- Left wall of a brewer's head, and the left rail for its slide-in brew chamber.
- Datum: x inward from the outer face, y back from the head's front, z up from the wall's foot.
- Head: 406 mm long, 128 mm high.
- Chamber, when centred: rim edge at x 3, cup side at x 12.5. It enters from the front, under a floor at z 12.
- The column's top flange meets the foot at z 0 from y 210 back.
- The top cover's underside lies at z 126.4, behind a front lip that ends at y 9.
- Lowered in from above: a strap 21 mm wide at y 312, reaching x 2; tabs of the basin and its guard, 14 mm wide at y 99 and 219, reaching x 1.8; the guard's come down 6 mm further back, then slide forward.
- Load: 10 N from the chamber, at the rail's front end while it is pulled out.
- Steam and wiping. 4,000 a year.

One bend at the foot does two jobs: it is the chamber's rail in front and the joint to the column behind. The flange is 10.5 mm wide, so it holds 7.5 mm of the chamber's rim and stays 2 mm clear of the cup. Pushed sideways, the cup meets the opposite rail after those 2 mm, and 5.5 mm of rim still rests here.

With 10 N on only 10 mm of rail, 9.7 mm from the wall, the 0.8 mm sheet sees 97 / 1.07 = 91 MPa. Stainless 304 takes that.

The rail runs on about 6 mm in front of the head, with a slanted, rounded nose that guides the rim in.

At the top a 9 mm flange supports the cover. It is notched 27 mm wide in three places to let the strap and basin tabs pass; the two tab notches sit 3 mm rearward to allow for the tabs' movement. In front of y 9 the wall rises to full height beside the lip.

The blank is laser cut and bent on a press brake.

The model, in FreeCAD:

```python
"""Left cheek. x as in the brief; here the head's front lies at y = 26 and the wall's foot at z = 436."""

import math
import FreeCAD as App
import Part
from FreeCAD import Vector

T, R = 0.8, 1  # stainless sheet, and its inner bend radius
COLUMN_Z = 436
TOP_Z = 564
HEAD_W, FACE_Y, BACK_Y = 194, 26, 432
LIP = 9
RAIL_X = 86.5
RAIL_NOSE = 7
TANK_Y = 338
STRAP_W = 21
TAB_YS = (125, 245)
COVER_Z = TOP_Z - T


def prism(points, direction):
    """Extrudes the closed polygon through the points."""
    return Part.Face(Part.makePolygon(points + points[:1])).extrude(direction)


def fillet_at(solid, radius, middle):
    """Fillets the edge that has its middle at the given point."""
    edges = [e for e in solid.Edges if (e.CenterOfMass - middle).Length < 1e-4]
    return solid.makeFillet(radius, edges)


def flange(sheet, front, back, z, side, high, t=T, r=R):
    """Bends a flange up from the edge at z of the sheet, which lies to that side (1 above, -1 below); its ends are relieved."""
    zone, bend, k = r + 1.6 * t, r + t, math.sqrt(0.5)
    length, height = back - front + 2.5 * t, zone + 1
    relief = Part.makeBox(
        2 * t, length, height,
        Vector(-t, (front + back - length) / 2, z + side * (zone - 1) / 2 - height / 2),
    )

    def at(x, h):
        return Vector(x, back, z + side * h)

    def line(a, b):
        return Part.LineSegment(a, b).toShape()

    profile = Part.Wire([
        line(at(high, 0), at(bend, 0)),
        Part.Arc(at(bend, 0), at(bend - bend * k, bend - bend * k), at(0, bend)).toShape(),
        line(at(0, bend), at(0, zone)),
        line(at(0, zone), at(t, zone)),
        line(at(t, zone), at(t, bend)),
        Part.Arc(at(t, bend), at(bend - r * k, bend - r * k), at(bend, t)).toShape(),
        line(at(bend, t), at(high, t)),
        line(at(high, t), at(high, 0)),
    ])
    bent = Part.Face(profile).extrude(Vector(0, front - back, 0))
    return sheet.cut(relief).fuse(bent).removeSplitter()


rail, top, step, edge = HEAD_W / 2 - RAIL_X, COVER_Z - T, FACE_Y + LIP, R + T + 0.5

cheek = prism([Vector(0, y, z) for y, z in [
    (FACE_Y, COLUMN_Z), (BACK_Y, COLUMN_Z), (BACK_Y, top - R - T), (BACK_Y - 3, top - R - T),
    (BACK_Y - 3, top), (step, top), (step, TOP_Z), (FACE_Y, TOP_Z),
]], Vector(T, 0, 0))
cheek = fillet_at(cheek, R, Vector(T / 2, FACE_Y, TOP_Z))
cheek = flange(cheek, FACE_Y, BACK_Y, COLUMN_Z, 1, rail)  # the chamber's rail, and the foot on the column
cheek = flange(cheek, step + 1.25 * T, BACK_Y - 3, top, -1, LIP)

# let the tank strap and the basin's tabs pass
gap_w = STRAP_W + 6
gaps = [
    Part.makeBox(3 * LIP, gap_w, 2 * (R + T), Vector(-1.5 * LIP, y - gap_w / 2, top - R - T))
    for y in [TANK_Y, *[y + 3 for y in TAB_YS]]
]

nose = prism([Vector(x, y, COLUMN_Z) for x, y in [
    (edge, FACE_Y), (edge, FACE_Y - RAIL_NOSE + 5), (rail, FACE_Y - RAIL_NOSE - 2), (rail, FACE_Y),
]], Vector(0, 0, T))
nose = fillet_at(nose, 2.5, Vector(rail, FACE_Y - RAIL_NOSE - 2, COLUMN_Z + T / 2))
nose = fillet_at(nose, 3, Vector(edge, FACE_Y - RAIL_NOSE + 5, COLUMN_Z + T / 2))

result = cheek.cut(gaps).fuse(nose).removeSplitter()
Part.show(result)
```
